When a connector goes on the end of a ribbon, something on the press table has to stop the ribbon's end beside the connector. That is this part; 500 a year.

Datum: the middle of the connector's channel, x along the channel, y away from it. The ribbon, 5.1 to 25.4 wide (anything wider has a wider stop of its own), comes from the other side, crosses the channel, whose edge is at y 3.2 mm, and should end right there. As the socket closes, a polarising bump on its side, 3.8 wide, moves down past the same place, and the operator may set the stop up to 1.1 off the bump's middle. Depending on size, that middle lies at x 0 to 3.3. M4 threads are at x 0, y 22.5 and 44.5. Ribbon guides leave room from x -9.5 to 25.5. Up to y 12 a press bar comes down to 6 over the table. The stop comes off for work in the middle of a cable.

The stop is a flat plate, 16 × 49 × 2.5, whose end lies at y 3.5, just clear of the channel. The ribbon butts against that end.

The bump has to pass the same edge, so there is a notch in its middle. Half the bump plus the setting error is 1.9 + 1.1 = 3, which makes the notch 6 wide; it is 3 deep. Wider ribbons still meet the edge beside it; the 5.1 one can slip in, so its end is set by eye.

Two cross slots with 7.5 of travel let the plate follow the bump's middle from 0 to 3.3. Both screws stand beyond y 12, outside the press bar's reach, and the plate itself passes 3.5 below the bar. Two screws free it for mid-cable work.

It is laser-cut from stainless sheet and tumbled, because a burr on the end would mark the ribbon.

The model, in OpenSCAD:

```openscad
// Key plate.

$fn = 96;

EDGE = 0.5;  // radius of the notch's inner corners
STRIP_T = 2.5;
STRIP_W = 16;
SLOT_W = 4.5;  // M4 clearance, ISO 273 medium
SLOT_TRAVEL = 7.5;
KEY_L = 49;
KEY_START = 3.5;
KEY_SCREW_Y = [22.5, 44.5];
NOTCH_W = 6;
NOTCH_DEPTH = 3;

module rounded_rectangle(width, length, radius) {
    offset(r = radius)
        square([width - 2 * radius, length - 2 * radius], center = true);
}

module slot(travel, width) {
    hull()
        for (x = [-travel / 2, travel / 2])
            translate([x, 0])
                circle(d = width);
}

linear_extrude(height = STRIP_T)
    difference() {
        translate([0, KEY_START + KEY_L / 2])
            rounded_rectangle(STRIP_W, KEY_L, 1);
        translate([0, KEY_START])
            rounded_rectangle(NOTCH_W, 2 * NOTCH_DEPTH, EDGE);
        for (y = KEY_SCREW_Y)
            translate([0, y])
                slot(SLOT_TRAVEL, SLOT_W);
    }
```
